This hollow shaft carries a welding robot's forearm and turns it ±150° with 92 N m at peak; the forearm bends it with about 70 N m at rest, three times that in a hard stop. From the reducer's output face (six M6 on an 82 mm circle, 64 mm recess 3.5 mm deep), a fixed 52 mm guide tube reaches 6 mm inside, a 100 mm bore ball bearing sits at 85 to 98 mm, a 100 mm lip seal at 99 to 111 mm, and the forearm at 113 mm with a 54 mm recess 5 mm deep, six M8 screws on an 85 mm circle and a 5 mm dowel at 31.5 mm radius. A 22 mm torch cable runs through the middle, and four leads looped round the outside are clipped on at 64.5 mm and enter the forearm by a 26 × 15 mm opening centred 40 mm off the axis. Seen from the forearm with that opening at the top, one M6 lies at the top too, and the dowel, one M8 and the clip lie at the left; 400 a year.

Torque and bending are small for a tube this size. At 64 mm outside and 55 mm inside, 92 N m gives 4 MPa in shear and 210 N m bends it by 18 MPa. C45 is chosen for the ground bearing seat and the threads, and turned from tube because most of the middle is air.

The 55 mm bore clears the guide tube by 1.5 mm all round. In the 28 mm long head it narrows to 44 mm, which leaves a 5 mm wall in the 54 mm spigot and 7 mm beside the dowel hole, and still passes the cable.

The head hides the reducer's screws, so five 13 mm holes let a key and the screws through. The sixth screw goes in by the leads' slot. That slot leaves only 2.1 mm under the bearing seat, the thinnest place in the shaft.

A flat 1 mm deep with an M5 thread seats the leads' clip. Short spigots at both ends centre the shaft, and the dowel hole clocks the forearm.

The model, in CadQuery:

```python
"""J4 shaft. z = 0 is the reducer's output face, and the forearm lies toward +z; the constants that end in _X count from the elbow's axis, 147 behind that face."""

import math
import cadquery as cq

STOCK = 3  # left on cast faces for machining
LEAD_IN = 0.5  # chamfer of seats, spigots and shaft ends
PLAY = 0.03  # off the diameter of a spigot that slips into its seat
TIGHT = 0.018  # interference of a bearing ring on a ground shaft or in a bored aluminium seat
CLEAR = {3: 3.4, 4: 4.5, 5: 5.5, 6: 6.6, 8: 9, 10: 11}


def top(z, x=0, y=0):
    return cq.Workplane("XY", origin=(x, y, z))


J4_OUTPUT_X = 147
J4_OUTPUT_PCD = 82
J4_BEARING_X, J4_BEARING = 232, (100, 125, 13)  # 61820
ROOT_X = 260  # the forearm's root face
GUIDE_D = 52
SHAFT_L, SHAFT_HEAD, ROOT_SPIGOT, ROLL_BORE = ROOT_X - J4_OUTPUT_X, ROOT_X - J4_BEARING_X, 54, 44
ROOT_PCD = 85
ROOT_DOWEL_R = 31.5
WAY_Z, WAY_W, WAY_H = 40, 26, 15  # the slot for the wrist motors' four leads, which passes their plugs one by one
CLIP_HX = 13.5  # from the bundle's axis to the screw
CLIP_FLAT = 31
MOVING_LEG_X = 211.5

# The turned shape, as (r, z)
neck_end = SHAFT_L - SHAFT_HEAD
end = SHAFT_L + 4
tail_r = (64 - PLAY) / 2
head_r = (J4_BEARING[0] + TIGHT) / 2
spigot_r = (ROOT_SPIGOT - PLAY) / 2
guide_r = (GUIDE_D + 3) / 2
roll_r = ROLL_BORE / 2
profile = [
    (tail_r - LEAD_IN, -3),
    (tail_r, -3 + LEAD_IN),
    (tail_r, 0),
    (48 - LEAD_IN, 0),
    (48, LEAD_IN),
    (48, 10 - LEAD_IN),
    (48 - LEAD_IN, 10),
    (32, 10),
    (32, neck_end),
    (head_r - LEAD_IN, neck_end),
    (head_r, neck_end + LEAD_IN),
    (head_r, SHAFT_L - LEAD_IN),
    (head_r - LEAD_IN, SHAFT_L),
    (spigot_r, SHAFT_L),
    (spigot_r, end - LEAD_IN),
    (spigot_r - LEAD_IN, end),
    (roll_r + LEAD_IN, end),
    (roll_r, end - LEAD_IN),
    (roll_r, neck_end + LEAD_IN),
    (roll_r + LEAD_IN, neck_end),
    (guide_r, neck_end),
    (guide_r, -3 + LEAD_IN),
    (guide_r + LEAD_IN, -3),
]
shaft = cq.Workplane("XZ").polyline(profile).close().revolve(360, (0, 0), (0, 1))

# Head: root screws, the leads' slot, and access to the output screws beside it
shaft = (
    shaft.copyWorkplane(top(SHAFT_L))
    .polarArray(ROOT_PCD / 2, 0, 360, 6)
    .hole(8, SHAFT_HEAD)
    .copyWorkplane(top(SHAFT_L, 0, WAY_Z))
    .slot2D(WAY_W, WAY_H)
    .cutBlind(-SHAFT_HEAD)
    .copyWorkplane(top(SHAFT_L))
    .polarArray(J4_OUTPUT_PCD / 2, 150, 240, 5, fill=True)
    .hole(13, SHAFT_HEAD)
)

# Root dowel, with the drill's 140 degree point
dowel = (
    cq.Workplane("XZ", origin=(-ROOT_DOWEL_R, 0, SHAFT_L))
    .polyline([(0, 0), (2.5, 0), (2.5, -8), (0, -8 - 2.5 / math.tan(math.radians(70)))])
    .close()
    .revolve(360, (0, 0), (0, 1))
)
shaft = shaft.cut(dowel)

# Output flange
shaft = (
    shaft.copyWorkplane(top(10))
    .polarArray(J4_OUTPUT_PCD / 2, 30, 360, 6)
    .hole(CLEAR[6], 10)
)

# Clip seat and its screw
clip_plane = cq.Workplane("YZ", origin=(-CLIP_FLAT, 0, MOVING_LEG_X - J4_OUTPUT_X))
clip_flat = clip_plane.center(0, -7).rect(30, 28).extrude(-(STOCK + 0.5))
clip_screw = (
    cq.Workplane("YZ", origin=(-CLIP_FLAT, 0, MOVING_LEG_X - J4_OUTPUT_X - CLIP_HX))
    .circle(5 / 2)
    .extrude(4.5)
)

result = shaft.cut(clip_flat).cut(clip_screw)
```
